This carrier takes the drive from the three first-stage planets of a track gearbox to the second sun. It has no bearing; the planets centre it. Datum: its face toward the motor, plus being away from it.

- Planets: 52 mm over the tips, 13 mm wide, with a 35 x 1 mm washer each side; centred at 14.7 mm, on 20 mm pins at 36 mm radius. A 3 x 16 mm spring pin, driven in radially at 3.5 mm, locks each pin.
- Second sun: 18 teeth, module 2, 25 degrees, turned down to 37 mm. This end lies from -7.5 to 6.6 mm.
- Next carrier: face at -2.6 mm, with a 54 mm hole. A 49 x 60 x 2 mm thrust ring lies between.
- Cover's thrust ring: face at 28 mm; we want 0.6 mm of float there.
- Ring gear: 116 mm over its tooth tips.

Each pin pushes with 2.9 kN, at 400 rpm in oil. Yearly need: 600.

Three pins at 2.9 kN and 36 mm radius give 3 x 2.9 x 36 = 313 N m to pass into the sun. A pin held at one end only would tilt under its planet, so I use a cage: a 7 mm plate and a 5 mm cheek, joined by three pillars between the windows.

It is sand-cast in ductile iron GJS-600 with cored windows, then turned, milled in the windows, reamed and broached, and the spline is nitrided. Sand casting can't hold the planets' 0.4 mm of play, so the cores leave stock on the window faces for a 12 mm end mill, fed in from the side.

- **Windows, 60 x 15.4 mm:** the planet and its washers have 0.4 mm of play. The R6.5 corners rise only 0.5 mm at the planet's tips, which run about 1 mm off the plate.
- **Boss, 48 x 7.5 mm:** it enters the next carrier's hole and lengthens the spline contact to 14.1 mm. Flank pressure is 313,000 / (17.5 x 18 x 2 x 14.1) = 35 MPa; the plate alone would double it.
- **Eye in the cheek, 39 mm:** it lets the 37.5 mm broach through.
- **Outside, 106 mm:** 5 mm clear of the ring's teeth.

The part in FreeCAD (millimetres):

```python
"""First carrier."""

import math
import FreeCAD as App
import Part
from FreeCAD import Vector

MODULE = 2
PRESSURE = 25
Z_RING = 60
Z_SUN_1 = 12
Z_PLANET_1 = 24
Z_SUN_2 = 18
PLANETS = 3
ORBIT_1 = MODULE * (Z_SUN_1 + Z_PLANET_1) / 2
RING_BORE = MODULE * (Z_RING - 2)
WIDTH_1 = 13
PIN_D = 20
WASHER_T = 1
PLAY = 0.2
SUN_SPLINE, SUN_MINOR, SUN_MAJOR = (MODULE, Z_SUN_2, PRESSURE), 33, 37  # the second sun's teeth, turned down
SPLINE_PLAY, SPLINE_ROOM = 0.06, 0.5  # on each of two mating teeth; over the crests
CARRIER_1_D, PLATE_1, CHEEK_1, EYE_1, BOSS_D, BOSS_L = 106, 7, 5, 39, 48, 7.5
GAP_1 = WIDTH_1 + 2 * (WASHER_T + PLAY)
CARRIER_1_L = PLATE_1 + GAP_1 + CHEEK_1
WINDOW_1 = (60, 7)
WINDOW_R = 6.5
ROLL_PIN_D = 3


def C(size):
    return "chamfer", size


def R(size):
    return "fillet", size


CARRIER_1 = [(SUN_MINOR, -BOSS_L), (BOSS_D, -BOSS_L, C(0.5)), (BOSS_D, 0, R(0.5)), (CARRIER_1_D, 0, C(1)), (CARRIER_1_D, CARRIER_1_L, C(1)),
             (EYE_1, CARRIER_1_L), (EYE_1, PLATE_1 + GAP_1 / 2), (SUN_MINOR, PLATE_1 + GAP_1 / 2)]


def section(corners):
    """Half section of a turned piece."""
    points = [Vector(d / 2, 0, z) for d, z, *_ in corners]
    edges, ends = [], []
    for k, corner in enumerate(points):
        start = end = corner
        for dress, size in corners[k][2:]:
            back = (points[k - 1] - corner).normalize()
            on = (points[(k + 1) % len(points)] - corner).normalize()
            start, end = corner + back * size, corner + on * size
            if dress == "fillet":  # of a square corner
                middle = corner + (back + on) * (size * (1 - math.sqrt(0.5)))
                edges.append(Part.Arc(start, middle, end).toShape())
            else:
                edges.append(Part.LineSegment(start, end).toShape())
        ends.append((start, end))
    for (_, start), (end, _) in zip(ends, ends[1:] + ends[:1]):
        edges.append(Part.LineSegment(start, end).toShape())
    return Part.Face(Part.Wire(Part.sortEdges(edges)[0]))


def toothed(module, teeth, pressure, root, crest, thicker, rounded=0):
    """Involute outline with a tooth on +x; thicker is added to the tooth at the pitch circle, and the crest is rounded to that depth."""
    base = module * teeth / 2 * math.cos(math.radians(pressure))

    def involute(r):
        angle = math.acos(min(1, base / r))
        return math.degrees(math.tan(angle) - angle)

    def point(r, side, turn):
        half = 90 / teeth + math.degrees(thicker / (module * teeth)) + involute(module * teeth / 2) - involute(r)
        angle = math.radians(turn + side * half)
        return Vector(r * math.cos(angle), r * math.sin(angle), 0)

    foot, top = max(base, root / 2), crest / 2 - rounded
    radii = [foot + (top - foot) * (k / 5) ** 1.5 for k in range(6)]
    edges = []
    for turn in spaced(teeth):
        for side in (-1, 1):
            flank = Part.BSplineCurve()
            flank.interpolate([point(r, side, turn) for r in radii])
            edges.append(flank.toShape())
            if foot > root / 2:
                edges.append(Part.LineSegment(point(root / 2, side, turn), point(foot, side, turn)).toShape())
        tip = math.radians(turn)
        tip = Vector(math.cos(tip), math.sin(tip), 0) * (crest / 2)
        edges.append(Part.Arc(point(top, -1, turn), tip, point(top, 1, turn)).toShape())
        valley = math.radians(turn + 180 / teeth)
        valley = Vector(math.cos(valley), math.sin(valley), 0) * (root / 2)
        edges.append(Part.Arc(point(root / 2, 1, turn), valley, point(root / 2, -1, turn + 360 / teeth)).toShape())
    return Part.Face(Part.Wire(Part.sortEdges(edges)[0]))


def spline_hole(spline, minor, major):
    return toothed(*spline, minor - 0.2, major + SPLINE_ROOM, SPLINE_PLAY)


def spaced(count, start=0):
    return [start + 360 * k / count for k in range(count)]


PLANET_ANGLES = spaced(PLANETS)
outline = CARRIER_1
spline = spline_hole(SUN_SPLINE, SUN_MINOR, SUN_MAJOR)
orbit = ORBIT_1
plate = PLATE_1
gap = GAP_1
window = WINDOW_1

width, floor = window
origin, axis = Vector(0, 0, 0), Vector(0, 0, 1)
cage = section(outline).revolve(origin, axis, 360)
depth = plate + gap / 2
cage = cage.cut(spline.translated(Vector(0, 0, -depth)).extrude(Vector(0, 0, 2 * depth)))

opening = Part.makeBox(RING_BORE, width, gap, Vector(floor, -width / 2, plate))
opening = opening.makeFillet(WINDOW_R, [e for e in opening.Edges if e.BoundBox.XLength > 1])
roll_pin = Part.makeCylinder(ROLL_PIN_D / 2, RING_BORE, Vector(orbit, 0, plate / 2), Vector(1, 0, 0))
pin = Part.makeCylinder(PIN_D / 2, CARRIER_1_L + 2, Vector(orbit, 0, -1))
for angle in PLANET_ANGLES:
    for tool in (opening, roll_pin, pin):
        cage = cage.cut(tool.rotated(origin, axis, angle))

result = cage.removeSplitter()
Part.show(result)
```
